The hinged cover of this switch unit is also its switch, and the operator pulls it open by a handle. Design that handle; we need 3,000 a year.

It sits on the flat of the cover, 1.5 mm steel, 189 mm wide. Its centre line is 252 mm from the hinge axis and lies across the cover. Toward the free end, the latch's bracket begins 33 mm from that line. Above the cover there is 60 mm before the unit outgrows its space.

Switching off takes up to 80 N. The worst case is 200 N straight out, when someone pulls at the whole unit on its duct. The operator stands on the floor or a ladder and may wear gloves. Indoors, dry.

Four fingers in thin gloves have to fit, so the handle is a wide bow: 97 mm between its legs and 33.5 mm clear above the cover. It stands 36 mm high, well inside the 60 mm available.

It is one strip of DC01, 25 x 2.5 mm, with four bends. Laser cutting and a press brake need no special tools for 3,000 a year. The blank is tumbled to take the sharpness off the edges that the fingers pull on.

A hand spreads the 200 N along the grip. Even with the grip's ends taken as free to turn, its middle sees 200 × 99.5/8/26 = 96 MPa, low enough for this mild steel.

The ends turn outward into flat feet with 18 mm of straight, which gives room for spot welds on the thin cover. Their corners are rounded to 4 mm. Handle and cover are painted together after welding.

The part in FreeCAD (millimetres):

```python
"""Handle."""

import FreeCAD as App
import Part
from FreeCAD import Vector

PLATE = 2.5
GRIP = 92
HANDLE_W = 25
HANDLE_RISE = 26
HANDLE_FOOT = 18


def bend_edges(part, levels, end):
    """The edges across the strip at the given heights, without those at its two ends."""
    return [
        e for e in part.Edges
        if abs(e.BoundBox.XLength - HANDLE_W) < 0.001
        and abs(e.CenterOfMass.y) < end - 0.001
        and any(abs(e.CenterOfMass.z - z) < 0.001 for z in levels)
    ]


def sheared_corners(part, t):
    """The edges that run through the thickness of a bent strip."""
    return [e for e in part.Edges if abs(e.Length - t) < 0.001]


t = PLATE
leg = GRIP / 2 + t  # inner face of the legs
end = leg + 2 * t + HANDLE_FOOT
height = HANDLE_RISE + 4 * t

# Section with sharp bends
points = [
    (-end, 0), (-leg, 0), (-leg, height - t), (leg, height - t), (leg, 0), (end, 0),
    (end, t), (leg + t, t), (leg + t, height), (-leg - t, height), (-leg - t, t), (-end, t),
]
points = [Vector(-HANDLE_W / 2, y, z) for y, z in points]
section = Part.Face(Part.makePolygon(points + points[:1]))
handle = section.extrude(Vector(HANDLE_W, 0, 0))

# Inside and outside of the bends
handle = handle.makeFillet(t, bend_edges(handle, (t, height - t), end))
handle = handle.makeFillet(2 * t, bend_edges(handle, (0, height), end))

handle = handle.makeFillet(4, sheared_corners(handle, t))

result = handle
Part.show(result)
```
